- Closes the socket well in the side of a splash-proof power bank, and stays attached when open.
- Datum: centre of the well; y along the wall, depth inward from the wall's upper edge. The wall leans in by 1°, so its surface here is at 0.2.
- Well: 51 x 9.6, corners of radius 2, floor 2.4 deep, with three USB sockets in the floor.
- A recess 6 high and 1.3 deep crosses the well, from y −32 to y +34.
- Fixing hole: 2.6 diameter at y +30.7, through to the wall's inner face at depth 3.6. Behind it, at least 6.5 mm is free.
- Opened by a fingernail at the −y end, by about 100°, many times; plugs then need the whole well.
- Rain, sun, 0 to 40 °C. 50,000 yearly.

It has to seal, bend and survive being pulled, so I choose injection-moulded TPU, which is tougher in a thin strap than silicone.

The plug is 51.4 x 10 mm, 0.2 mm larger than the well on every side. It is hollow behind, with a 1.2 mm rim that can give as it enters.

The strap is 1.2 mm thick and lies in the recess. Its stud has a 2.9 mm shank in the 2.6 mm hole, which seals it, and a 3.3 mm barb behind the wall. A 1.5 mm tail goes through first, so the barb can be pulled in from inside.

At the other end a raised grip stands 0.8 mm above the flap's face and reaches past the plug. It leaves 4 mm of the recess open for a nail. The mould parts at the outer face, and the barb strips off the core.

CAD program (CadQuery, mm):

```python
"""Port flap. A plug for the well, with a raised grip for the nail, and a strap whose stud is pulled through the wall by its tail.

Drawn in place on the power bank's left wall: x runs inward and z up, and the brief's datum, at depth 0, is x -50, y -86.2, z 6.5."""

import cadquery as cq

PLAY = 0.1
WELL_Y, WELL_Z, WELL, WELL_X = -86.2, 6.5, (51, 9.6), -47.6
SKIN_X, RECESS_X, WALL_X = -49.9, -48.7, -46.4
STRAP, STUD_Y, STUD_D, STUD_TAIL = (8.5, 6), -55.5, 2.6, (1.5, 6)
GRIP = 2.5
GRIP_LIFT = 0.8


def inward(y, z, w, h, r, x0, x1):
    """A rounded rectangle on the left wall, from x0 to x1."""
    return (
        cq.Workplane("YZ", origin=(x0, y, z))
        .rect(w, h)
        .extrude(x1 - x0)
        .edges("|X")
        .fillet(r)
    )


tail_d, tail_l = STUD_TAIL
shank, barb, neck = STUD_D / 2 + 0.15, STUD_D / 2 + 0.35, WALL_X + PLAY

stud = (
    cq.Workplane("XY", origin=(0, STUD_Y, WELL_Z))
    .polyline([
        (RECESS_X, 0), (neck + tail_l, 0), (neck + tail_l, tail_d / 2), (neck + 2.5, tail_d / 2), (neck + 0.5, barb),
        (neck + 0.2, barb), (neck, shank), (RECESS_X, shank),
    ])
    .close()
    .revolve(360, (0, 0, 0), (1, 0, 0))
)

flap = (
    inward(WELL_Y, WELL_Z, WELL[0] + 0.4, WELL[1] + 0.4, 2.2, SKIN_X, WELL_X - PLAY)
    .cut(inward(WELL_Y, WELL_Z, WELL[0] - 2, WELL[1] - 2, 1, RECESS_X, WELL_X))
    .union(inward(WELL_Y + (WELL[0] + STRAP[0]) / 2 - 2, WELL_Z, STRAP[0] + 3.6, STRAP[1] - 0.4, 1.8, SKIN_X, RECESS_X))
    .union(inward(WELL_Y - WELL[0] / 2, WELL_Z, 2 * GRIP, STRAP[1] - 0.4, 1.8, SKIN_X - GRIP_LIFT, RECESS_X - GRIP_LIFT))
    .union(stud)
)

result = flap
```
